On each side of a robot's base one post holds up a deck, the pivot of a sprung wheel arm and the upper end of its damper. Measured from the floor plate's top, the deck's underside is at 114 mm, the pivot's axis at 13 and the damper's eye at 83, both axes running crosswise. The floor plate has 5.5 mm holes 12 mm ahead of and behind the post's middle, the deck one 6.6 mm hole over it. A 12 mm m6 pin must sit fast in the post and reach inboard through the arm, which begins 10.5 mm inboard of the middle. The damper's eye is 10 mm wide, with its outer face 1.5 mm inboard of the middle, and turns on a shoulder screw with an M6 thread. The eye is 14 mm across; the damper's 15 mm tube begins 24 mm from the eye's middle and slopes down to the rear, at 27° on a level floor and at 30.3° when the arm hangs on its stop. The damper gives up to 800 N, which also loads the pin with about 700 N fore and aft. 3,000 a year.

Both pivots must line up across the robot, so bore and ends have to be true to each other. That calls for milling, from 6061 flat bar of 20 by 35 mm. The ends are cut from the bore's zero to a length of 114 mm.

The 12 mm bore is an interference fit for the pin, with a 0.5 mm lead-in. At 20 mm, the post's inboard face stays 0.5 mm clear of the arm.

The damper's eye needs the space inboard of the middle, so a slot 28 mm high is cut there. It leaves 11.5 mm of metal, enough for the shoulder screw's 11 mm of thread, and its floor is the screw's seat. Held at both ends, the post sees about 14 N m there: 14,000 / (11.5 × 35² / 6) = 6 MPa.

The damper's tube sets how low the slot reaches. When the arm hangs, the tube's lower edge is 24 × cos 30.3° − 7.5 × sin 30.3° = 16.9 mm behind the post's middle and 64.4 mm above the floor plate; the post reaches back 17.5 mm, so under a slot 24 mm high, which ends at 67, the tube would cut 0.6 mm into the post. The slot therefore runs from 63 to 91 mm above the floor plate, and the tube clears its lower edge by 1 mm.

Two M5 threads in the foot stop it from turning; one M6 in the top takes the deck. Turned half round, the same piece serves the other side.

The part in build123d (millimetres):

```python
"""Pivot post. Stands between floor plate and deck, with the slot for the damper's eye inboard. Its pin lines it up before it is screwed down."""

import math
from build123d import *

WALL = 3
SKIRT_Z0 = 38
PLATE_T = 4  # floor plate
FLOOR_Z = SKIRT_Z0 + WALL
FLOOR_TOP = FLOOR_Z + PLATE_T
DECK_Z = 159
SWING_Y = -140
SWING_Z = 58
PIN_D = 12
CARRIER_X = 125
CARRIER_W = 30
BUSH_FLANGE = 1
END_PLAY = 0.5
LEAD_IN = 0.5
PEDESTAL, PEDESTAL_L, PEDESTAL_SCREW, PEDESTAL_BORE = 20, 35, 12, PIN_D - 0.02  # the two posts into which the pivot pins (m6) are pressed
PEDESTAL_X = CARRIER_X + CARRIER_W / 2 + BUSH_FLANGE + END_PLAY + PEDESTAL / 2
DAMPER_EYES = [(SWING_Y, 128), (-45, 80)]
EYE_W = 10
EYE_SCREW = 6
EYE_SLOT = 28  # its lower edge clears the damper's tube when the arm hangs
EYE_SLOT_Z = 122
DAMPER_X = CARRIER_X + (CARRIER_W + EYE_W) / 2
EYE_SEAT_X = DAMPER_X + EYE_W / 2 - PEDESTAL_X  # the floor of the post's slot, from its middle
END_THREAD = 15
UP = (Align.CENTER, Align.CENTER, Align.MIN)


def tan(angle):
    return math.tan(math.radians(angle))


def rods(plane, points, d, length, draft=0, mode=Mode.ADD):
    """Round bosses that rise from a plane and widen by the draft; or, subtracted, holes."""
    with Locations(*[plane.location * Pos(*p) for p in points]):
        if draft:
            Cone(d / 2, d / 2 + length * tan(draft), length, align=UP, mode=mode)
        else:
            Cylinder(d / 2, length, align=UP, mode=mode)


def holes(points, d, depth, plane=Plane.XY):
    rods(plane, points, d, depth, mode=Mode.SUBTRACT)


length, z, eye_z, flank = DECK_Z - FLOOR_TOP, SWING_Z - FLOOR_TOP, DAMPER_EYES[0][1] - FLOOR_TOP, Plane.YZ.offset(-PEDESTAL / 2)
with BuildPart() as pedestal:
    Box(PEDESTAL, PEDESTAL_L, length, align=UP)
    holes([(0, z)], PEDESTAL_BORE, PEDESTAL, flank)
    chamfer(pedestal.edges().filter_by(GeomType.CIRCLE), LEAD_IN)
    holes([(0, 0, length - END_THREAD)], 6, END_THREAD)
    holes([(0, -PEDESTAL_SCREW), (0, PEDESTAL_SCREW)], 5, END_THREAD)
    with Locations((EYE_SEAT_X, 0, EYE_SLOT_Z - FLOOR_TOP)):
        Box(PEDESTAL, PEDESTAL_L, EYE_SLOT, align=(Align.MAX, Align.CENTER, Align.CENTER), mode=Mode.SUBTRACT)
    holes([(0, eye_z)], EYE_SCREW, PEDESTAL, flank)

result = pedestal.part
```
